- Lower shell of a press-stud toy's control block. It closes the block, supports its circuit board and lets the sockets and a motor plug through.
- Datum: top face of the block's cover plate, z = 0, block centre; y to the left.
- Cover plate: 44.7 x 71.7 mm, 1.6 thick, with 2.4 mm pins reaching down to z = -5.4 at (0, ±21) and (-18, ±14).
- Board: 44.2 x 71.2 mm, underside at z = -2.6.
- Six sockets, 11.5 mm across, hang down to z = -6.5 at x = ±14, y = -28, 0 and 28.
- The studs under the front three (x = 14) stand on faces at z = -7.5; the rear three hang free. Battery cells below reach up to z = -8.2, the thickest to -8.0.
- Connector under the board: x = ±4.95, y = 28.0 to 35.6, down to z = -7.4, mouth to the left. Its plug is pulled by a child's fingernails.
- Snapped on and pulled off by hand, many times.

Height is what is scarce: the next layer's face is at -7.5, and the sockets already hang to -6.5. So the base is a shallow ABS tray that ends at -7.3, with a 1.3 mm floor and 12 mm holes through which the sockets look out.

The connector is even deeper than the tray, so the floor is notched right through under it. The left wall has a window 16 mm wide there, which leaves about 3 mm on each side of the plug for fingernails.

Four tubes rise from the floor to the board's underside at -2.6. They lift the board when the block is pulled off by its walls (pushing it on presses the board up against the cover), and the cover's pins are cemented into their 2.5 mm bores. That leaves no screws for a child to undo.

The 1.5 mm walls stand 1.3 mm above the cover plate, so its edge is sunk and no fingernail gets under it. Outside, the tray measures 48 x 75 mm.

CAD program (CadQuery, mm):

```python
"""Control base."""

import math
import cadquery as cq

GRID = 28
HALF = GRID / 2
DRAFT = 1
RIB_DRAFT = 0.6
LEAD_IN = 0.3
SIDES = (-1, 1)  # right, left
GRIP = 2.6
SOCKET_D = 11.5
CORNER_R = 4.5
BLOCK_L = 48
BLOCK_W = 75
BLOCK_WALL = 1.5
BLOCK_STUDS = [(-HALF, -GRID), (-HALF, 0), (-HALF, GRID), (HALF, -GRID), (HALF, GRID)]
BLOCK_PINS, BLOCK_PIN_D, BLOCK_PIN_L = [(x, s * y) for x, y in ((0, 21), (-18, HALF)) for s in SIDES], 2.4, 3
CONTROL_DEPTH = 7.3
CONTROL_RIM = 1.3
HEADER = (9.9, 7.6, 4.8)
HEADER_BACK = 1.35
PLUG_WINDOW = 16
BOARD_INSET = BLOCK_WALL + 0.4
HEADER_Y = BLOCK_W / 2 - BOARD_INSET - HEADER[1] + HEADER_BACK


def lean(height, draft=DRAFT):
    return height * math.tan(math.radians(draft))


def block_outline(inset):
    return cq.Sketch().rect(BLOCK_L - 2 * inset, BLOCK_W - 2 * inset).vertices().fillet(CORNER_R - inset)


def block_base(depth, rim, floor):
    """A tray with four tubes that bear the board; the cover's pins are cemented into them."""
    top = cq.Plane(origin=(0, 0, rim), xDir=(1, 0, 0), normal=(0, 0, -1))
    inside = floor - depth
    cavity = cq.Workplane(top).placeSketch(block_outline(BLOCK_WALL)).extrude(rim - inside, taper=DRAFT)
    tubes = (
        cq.Workplane("XY", origin=(0, 0, inside))
        .pushPoints(BLOCK_PINS)
        .circle((BLOCK_PIN_D + 2.8) / 2)
        .extrude(-GRIP - inside, taper=DRAFT)
    )
    base = (
        cq.Workplane(top)
        .placeSketch(block_outline(0))
        .extrude(rim + depth, taper=DRAFT)
        .faces("<Z")
        .edges()
        .fillet(0.6)
        .cut(cavity)
        .union(tubes)
    )

    # Pin hole with a lead-in at its mouth
    r = (BLOCK_PIN_D + 0.1) / 2
    end = -GRIP - BLOCK_PIN_L
    hole = (
        cq.Workplane("XZ")
        .polyline([
            (0, -GRIP),
            (r + LEAD_IN, -GRIP),
            (r, -GRIP - LEAD_IN),
            (r, end),
            (r - lean(end - inside, RIB_DRAFT), inside),
            (0, inside),
        ])
        .close()
        .revolve(360, (0, 0, 0), (0, 1, 0))
    )
    for x, y in BLOCK_PINS:
        base = base.cut(hole.translate((x, y, 0)))
    return base


CONTROL_SOCKETS = BLOCK_STUDS + [(HALF, 0)]


def plug_window():
    y0, y1 = BLOCK_W / 2 - BOARD_INSET - 0.5, BLOCK_W / 2 + 1
    return (
        cq.Workplane("XY", origin=(0, 0, -CONTROL_DEPTH))
        .center(0, (y0 + y1) / 2)
        .rect(PLUG_WINDOW, y1 - y0)
        .extrude(CONTROL_DEPTH + 0.2 - GRIP, taper=DRAFT)
    )


bottom = cq.Workplane("XY", origin=(0, 0, -CONTROL_DEPTH))
sockets = bottom.pushPoints(CONTROL_SOCKETS).circle((SOCKET_D + 0.5) / 2).extrude(1.3)

# Notch in the floor for the motors' socket, and a window in the left wall with room for fingernails beside the plug
notch_y = HEADER_Y - HEADER_BACK - 0.3
notch = (
    cq.Workplane("XY", origin=(0, 0, -CONTROL_DEPTH))
    .center(0, (notch_y + BLOCK_W / 2) / 2)
    .rect(HEADER[0] + 0.6, BLOCK_W / 2 - notch_y)
    .extrude(1.3)
)

result = block_base(CONTROL_DEPTH, CONTROL_RIM, 1.3).cut(sockets).cut(notch).cut(plug_window())
```
